This upright joins three things above the deck of a benchtop instrument: the arm that carries it, a spring clamp for a stain bottle and, on its top, a tap's holder. Heights are from the deck: the arm bears on the rear face with M4 screws at 39 and 49, the clamp's two leaves lie on the left and right faces and share M3 through screws at 57.5 and 67.5, and the holder rests on the top at 182 and takes M3 screws in the right face at 168 and 176. A hand leans on it with 100 N, or a pulled tube tugs sideways with 35 N at 224. It gets splashed with stain and weak acid, and 80 are needed yearly.

Everything fastens to flat faces, so a length of flat bar does the job: 16 × 10 mm aluminium, sawn to 148, drilled and tapped in a jig, then, with its threads plugged, powder coated against splashes.

The 16 mm side runs front to back. It gives the M4 screws 10 mm of thread, while the 10 mm width keeps the clamp's through screws short. Seven millimetres of M3 thread for the holder still end inside the bar.

The sideways tug is the worst bending. At the lower clamp hole, 3.4 mm is missing from the 16, so 35 N at 166.5 mm gives 5830 / (12.6 × 10² / 6) = 28 MPa. The 100 N acts 8 mm in front of the arm's face; spread over screws 10 mm apart, that is about 80 N. Aluminium has ample strength for both.

CAD program (CadQuery, mm):

```python
"""Post. z = 0 is the bench, 138 below the deck; +x is the front, +y the right side."""

import cadquery as cq

POST_L = 16
POST_W = 10
POST_Z0 = 172
POST_Z1 = 320
POST_SCREWS_Z, POST_THREAD, HOLDER_SCREWS_Z, HOLDER_THREAD = (177, 187), 10, (306, 314), 7
JAW_Z = 200.5
JAW_SCREWS = (-5, 5)
PITCH = {3: 0.5, 4: 0.7, 6: 1, 8: 1.25}
CLEAR = {3: 3.4, 4: 4.5, 8: 8.4}


def tapped(d, thread):
    """A blind thread, drilled three pitches deeper."""
    core, deep = (d - PITCH[d]) / 2, thread + 3 * PITCH[d]
    return (
        cq.Workplane("XZ")
        .polyline([(0, 0), (d / 2, 0), (d / 2, -thread), (core, -thread), (core, -deep), (0, -deep - 0.6 * core)])
        .close()
        .revolve(360, (0, 0, 0), (0, 1, 0))
    )


post = cq.Workplane("XY", origin=(0, 0, POST_Z0)).box(
    POST_L, POST_W, POST_Z1 - POST_Z0, centered=(True, True, False)
)

rear_thread = tapped(4, POST_THREAD).rotate((0, 0, 0), (0, 1, 0), -90)
for z in POST_SCREWS_Z:
    post = post.cut(rear_thread.translate((-POST_L / 2, 0, z)))

right_thread = tapped(3, HOLDER_THREAD).rotate((0, 0, 0), (1, 0, 0), -90)
for z in HOLDER_SCREWS_Z:
    post = post.cut(right_thread.translate((0, POST_W / 2, z)))

post = post.cut(
    cq.Workplane("XZ")
    .pushPoints([(0, JAW_Z + z) for z in JAW_SCREWS])
    .circle(CLEAR[3] / 2)
    .extrude(POST_W, both=True)
)

result = post
```
